One shaft carries everything that turns in a 2 kW servo motor. Positions are in mm behind the mounting face; minus is in front.

- Machine: 22 h6 from -55 to -8, an 8 x 7 key 36 long from the tip, M6 thread.
- Seal lip for 25 mm at -4.3.
- Bearing 6205, 25 x 15, from 2.5; it takes thrust both ways.
- Rotor core: bore 28, from 35 to 80, with a 4 mm ring of the same bore pressed on at each end.
- Brake hub: bore 22, from 91 to 108, key 6 x 6 x 14, fixed lengthwise by a flat snap ring SW 22. The ring has no lugs, because the brake's disc passes over it.
- Bearing 6203, 17 x 12, from 124; it floats in its housing.
- Encoder hub: bore 10, 6 deep from 140.5, on a 0.5 shim, with a central M4 screw. It must run true to the bearings.
- Loads: 19.1 N m, 490 N across at -31.5, 98 N along. Top speed 5000 rpm.
- 20,000 a year.

Torque and side load are modest. Taking the keyed end as an 18 mm circle, they give about 31 MPa, so plain C45 is enough. It also hardens under the seal lip.

Diameters fall toward the rear from a 31 mm collar: 28.06 knurled for the core, 26, 22, 17, 14 and 10. Core, brake hub and rear bearing therefore slide on from behind, each past smaller steps. The front bearing comes from the other end against the same collar. A groove of 23.9 mm in front of it takes a circlip, so thrust is carried both ways. The brake hub sits between the 26 mm shoulder and a ring in a 21.2 mm groove.

The shaft is turned between chuck and centre, and its keyways are milled. The seal's track is induction-hardened to 55 HRC, since the lip runs at 6.5 m/s at top speed. Both journals, the 22 h6 end and the 10 mm encoder pin are then ground in one holding, which keeps the pin true to the bearings. The pin ends at 146, which leaves 0.5 mm for the shim.

With square mouths on its tapped holes, the shaft would have no centres to be turned and ground on. Each hole therefore has a 60-degree cone at its mouth: 9.6 mm across at the M6 thread, and 6 mm at the M4, which leaves the 8 mm shim a land 1 mm wide.

CAD program (CadQuery, mm):

```python
"""Shaft. The keyways face +x."""

from math import radians, tan
import cadquery as cq

HOUSING_AT, HOUSING_L = 18.5, 93
BREAK = 0.5  # lead-in chamfers
PITCH = {2.5: 0.45, 3: 0.5, 4: 0.7, 5: 0.8, 6: 1}
FRONT_BEARING, FRONT_BEARING_AT = (25, 52, 15), 2.5
RETAINER_AT = FRONT_BEARING_AT + FRONT_BEARING[2]
REAR_AT = HOUSING_AT + HOUSING_L
REAR_BEARING = (17, 40, 12)
REAR_BEARING_Z = 12.5
TOWER_H = 29
SHEET, SHEETS, STACK_AT = 0.5, 90, 35
STACK = SHEET * SHEETS
BALANCE_T = 4
SHAFT_D, SHAFT_OUT, SHAFT_USABLE, END_THREAD = 21.99, 55, 47, 20
KEY = (8, 7, 36)
KEY_DEPTH = 4
COLLAR_D, KNURL_D, NECK_D, HUB_SEAT, STUB_D = 31, 28.06, 26, 22, 14
JOURNAL_FIT = 0.01
CLIP_SLOT = 1.3
FRONT_CLIP_D = 23.9
HUB_CLIP_D = 21.2
HUB_KEY, HUB_KEY_DEPTH = (6, 6, 14), 3.5
PIN_D, PIN_FIT, PIN_L, PIN_BREAK, PIN_THREAD = 10, 0.01, 6, 0.3, 10  # the encoder hub's seat
END_CENTRE, PIN_CENTRE = 9.6, 6  # across the mouths of the tapped holes, for turning and grinding
HUB_AT = 91
HUB_L = 17
ENCODER_AT = REAR_AT + TOWER_H
SHIM = (8, 4.1, 0.5)
CODE_HUB_AT = ENCODER_AT


def lean(height, angle):
    return height * tan(radians(angle))


def section(corners):
    """Half a section (radius, z), to be revolved."""
    return cq.Workplane("XZ").polyline(corners).close()


def drill_depth(d, thread):
    return thread + 2 * PITCH[d]


def tapped(d, thread, centre):
    """A blind thread below z = 0, with a 60-degree centre at its mouth, and the tap drill's run-out and point."""
    core, depth, cone = (d - PITCH[d]) / 2, drill_depth(d, thread), lean((centre - d) / 2, 60)
    return section(
        [(0, 0), (centre / 2, 0), (d / 2, -cone), (d / 2, -thread), (core, -thread), (core, -depth), (0, -depth - lean(core, 31))]
    ).revolve(360, (0, 0, 0), (0, 1, 0))


SHOULDER_AT, CORE_SEAT_AT, CORE_END_AT = SHAFT_USABLE - SHAFT_OUT, STACK_AT - BALANCE_T, STACK_AT + STACK + BALANCE_T + 1
REAR_BEARING_AT = REAR_AT + REAR_BEARING_Z
FRONT_JOURNAL, REAR_JOURNAL = FRONT_BEARING[0] + JOURNAL_FIT, REAR_BEARING[0] + JOURNAL_FIT
SHAFT_END = CODE_HUB_AT + PIN_L - SHIM[2]
CLIP_GROOVES = [(FRONT_CLIP_D, FRONT_BEARING_AT - CLIP_SLOT), (HUB_CLIP_D, HUB_AT + HUB_L)]


def shaft_front(stock=0):
    """From the tip to the collar; stock is left for grinding."""
    end, journal, collar = SHAFT_D / 2 + stock, FRONT_JOURNAL / 2 + stock, COLLAR_D / 2
    return [(end - 1, -SHAFT_OUT), (end, 1 - SHAFT_OUT), (end, SHOULDER_AT), (journal - 0.6, SHOULDER_AT), (journal, SHOULDER_AT + 1.5),
            (journal, RETAINER_AT), (collar - BREAK, RETAINER_AT), (collar, RETAINER_AT + BREAK), (collar, CORE_SEAT_AT)]


def shaft_rear(stock=0):
    """From the encoder hub's seat to the collar."""
    journal, hub, core, bearing_end = REAR_JOURNAL / 2 + stock, HUB_SEAT / 2 - 0.01, KNURL_D / 2, REAR_BEARING_AT + REAR_BEARING[2] + 1
    pin, stub_end = (PIN_D - PIN_FIT) / 2 + stock, SHAFT_END - PIN_L
    return [(pin - PIN_BREAK, SHAFT_END), (pin, SHAFT_END - PIN_BREAK), (pin, stub_end), (STUB_D / 2, stub_end), (STUB_D / 2, bearing_end),
            (journal - BREAK, bearing_end), (journal, bearing_end - BREAK), (journal, REAR_BEARING_AT), (hub - 0.3, REAR_BEARING_AT), (hub, REAR_BEARING_AT - 0.3),
            (hub, HUB_AT), (NECK_D / 2, HUB_AT), (NECK_D / 2, CORE_END_AT + 1), (core - BREAK, CORE_END_AT + 1), (core, CORE_END_AT), (core, CORE_SEAT_AT)]


shaft = section([(0, -SHAFT_OUT), *shaft_front(), *shaft_rear()[::-1], (0, SHAFT_END)]).revolve(360, (0, 0, 0), (0, 1, 0))
for d, z in CLIP_GROOVES:
    shaft = shaft.cut(cq.Workplane("XY", origin=(0, 0, z)).circle(COLLAR_D / 2).circle(d / 2).extrude(CLIP_SLOT))

keyway = (
    cq.Workplane("YZ", origin=(round(SHAFT_D) / 2 - KEY_DEPTH, 0, -SHAFT_OUT))
    .slot2D(2 * KEY[2], KEY[0], 90)
    .extrude(2 * KEY_DEPTH)
)
hub_keyway = (
    cq.Workplane("YZ", origin=(HUB_SEAT / 2 - HUB_KEY_DEPTH, 0, HUB_AT + HUB_L / 2))
    .slot2D(HUB_KEY[2], HUB_KEY[0], 90)
    .extrude(2 * KEY_DEPTH)
)
shaft = shaft.cut(keyway).cut(hub_keyway)

shaft = shaft.cut(tapped(6, END_THREAD, END_CENTRE).rotate((0, 0, 0), (1, 0, 0), 180).translate((0, 0, -SHAFT_OUT)))
shaft = shaft.cut(tapped(4, PIN_THREAD, PIN_CENTRE).translate((0, 0, SHAFT_END)))

result = shaft
```
